Design the end cover that carries the front rotor bearing of a small motor and joins the motor to its gearbox adapter. Heights count from the stator stack's end face, toward the gearbox.

- Stack: 36 mm across; its last 1 mm is 33.94 mm. Three ribs, 6.2 mm wide, reach radius 18.3 mm at -55, 55 and 180°. Insulator tabs on them end at 0.8 mm. The winding and its insulators reach 3.6 mm.
- Bearing: 5 × 11 × 5 mm, from 4.2 to 9.2 mm, pushed toward the gearbox with 10 N.
- Adapter: face at 7.5 mm, with a recess 16 mm wide and 3 mm deep. Two M2.5 screws at radius 10.5 mm, at 17 and 197°.
- Three M2 bolts at radius 14.1 mm, at 0, 120 and 240°, in 2.3 mm insulating sleeves. Heads are 2 mm high on 4.5 × 0.5 mm washers. The adapter leaves 1.3 mm for them.

The rotor's air gap is 0.4 mm. Peak torque is 0.22 N m. We need 30,000 a year in a dry housing.

With a 0.4 mm air gap, the bearing must be true to the stack. I die-cast the bell in A380 and cut the 34 mm register and the bearing seat in one chucking. The seat is 10.99 mm, a light press, and ends at a shoulder that takes the 10 N.

The front wall is 3.5 mm thick, enough thread for the two M2.5 screws, and leaves 0.4 mm over the highest point of the winding's insulators. The bearing is longer than that wall, so its seat runs on into a 15.94 mm pilot, 2.8 mm high, which also centres the adapter.

Three notches, 6.5 mm wide, clear the ribs and tabs; their uneven angles allow one position only. The bolt holes are 2.7 mm, so the sleeves pass freely. Counterbores 5 mm wide and 1.5 mm deep sink the heads until 1.0 mm stands out, inside the adapter's 1.3 mm. The outside tapers by 0.75° for the die.

The part in CadQuery (millimetres):

```python
"""Front bell. Its mouth lies on z = 0 and the stack's end face at z = 0.9; z runs toward the gearbox.

Names that end in _Y are stations from the motor's rear face, where the stack ends at 47.
"""

import math
import cadquery as cq

MOTOR_D = 36
STACK_Y, LAMINATION_T, LAMINATIONS = 12, 0.5, 70
STACK_L = LAMINATIONS * LAMINATION_T
STATOR_TURN = 28  # the stack's turn against the adapter, from which MOUNT_ANGLE counts
RIB_ANGLES = (-55, 55, 180)
REGISTER_D = 34
DRAFT = 1
BELL_LIP, BELL_WALL, BELL_DRAFT, BELL_EDGE = 0.9, 1.5, 0.75, 0.9
FRONT_BELL_Y, ADAPTER_Y = STACK_Y + STACK_L - BELL_LIP, 54.5
FRONT_BELL_L = ADAPTER_Y - FRONT_BELL_Y
NOTCH_W = 6.5
FRONT_NOTCH = 1.9
RELIEF_D = 8.6
FRONT_WALL, PILOT_D, PILOT_H = 3.5, 16, 2.8
BOLTS = 3
BOLT_R = 14.1
BOLT_SINK = 1.5
BOLT_CLEAR = 2.7
SMALL_THREAD = 2.5
SMALL_POCKET = 5
MOTOR_BEARING = (5, 11, 5, 6.9)  # 685: bore, outside, width, inner ring
FRONT_BEARING_Y = 51.2
SEAT_FIT = 0.01
SLIDE = 0.06
MOUNT_SCREWS = 2
MOUNT_ANGLE = 45
MOUNT_R = 10.5
LEAD_IN = 0.3


def slope(angle):
    return math.tan(math.radians(angle))


def round_piece(*corners):
    """A round piece, from half of its section through corners (radius, z)."""
    return cq.Workplane("XZ").polyline(corners).close().revolve(360, (0, 0, 0), (0, 1, 0))


BELL_BORE_R = MOTOR_D / 2 - BELL_WALL


def bell_notch(angle):
    """It takes one of the stack's ribs and the insulator's tab."""
    return (
        cq.Workplane("XY")
        .center(BELL_BORE_R, 0)
        .rect(4 * BELL_WALL, NOTCH_W)
        .extrude(FRONT_NOTCH)
        .rotate((0, 0, 0), (0, 0, 1), angle)
    )


def front_bell_body():
    """The outside of the front bell, its mouth on z = 0."""
    top_r = MOTOR_D / 2 - FRONT_BELL_L * slope(BELL_DRAFT)
    pilot = (
        cq.Workplane("XY")
        .circle((PILOT_D - SLIDE) / 2)
        .extrude(FRONT_BELL_L + PILOT_H)
        .faces(">Z")
        .edges()
        .chamfer(LEAD_IN)
    )
    return (
        round_piece((0, 0), (MOTOR_D / 2, 0), (top_r, FRONT_BELL_L), (0, FRONT_BELL_L))
        .faces(">Z")
        .edges("%CIRCLE")
        .fillet(BELL_EDGE)
        .union(pilot)
    )


seat, depth = (MOTOR_BEARING[1] - SEAT_FIT) / 2, FRONT_BELL_L - FRONT_WALL
shoulder, top = FRONT_BEARING_Y + MOTOR_BEARING[2] - FRONT_BELL_Y, FRONT_BELL_L + PILOT_H
room = (
    round_piece((0, 0), (BELL_BORE_R, 0), (BELL_BORE_R - depth * slope(DRAFT), depth), (0, depth))
    .faces(">Z")
    .edges("%CIRCLE")
    .fillet(BELL_EDGE / 2)
)
register = cq.Workplane("XY").circle(REGISTER_D / 2).extrude(BELL_LIP)
bearing_seat = round_piece(
    (0, depth),
    (seat + LEAD_IN, depth),
    (seat, depth + LEAD_IN),
    (seat, shoulder),
    (RELIEF_D / 2, shoulder),
    (RELIEF_D / 2, top),
    (0, top),
)

bell = front_bell_body().cut(room).cut(register).cut(bearing_seat)
for angle in RIB_ANGLES:
    bell = bell.cut(bell_notch(angle))

front = cq.Workplane("XY", origin=(0, 0, FRONT_BELL_L))
bell = (
    bell.copyWorkplane(front)
    .polarArray(BOLT_R, 0, 360, BOLTS)
    .cboreHole(BOLT_CLEAR, SMALL_POCKET, BOLT_SINK, FRONT_WALL)
    .copyWorkplane(front)
    .polarArray(MOUNT_R, MOUNT_ANGLE - STATOR_TURN, 360, MOUNT_SCREWS)
    .hole(SMALL_THREAD, FRONT_WALL)
)

result = bell
```
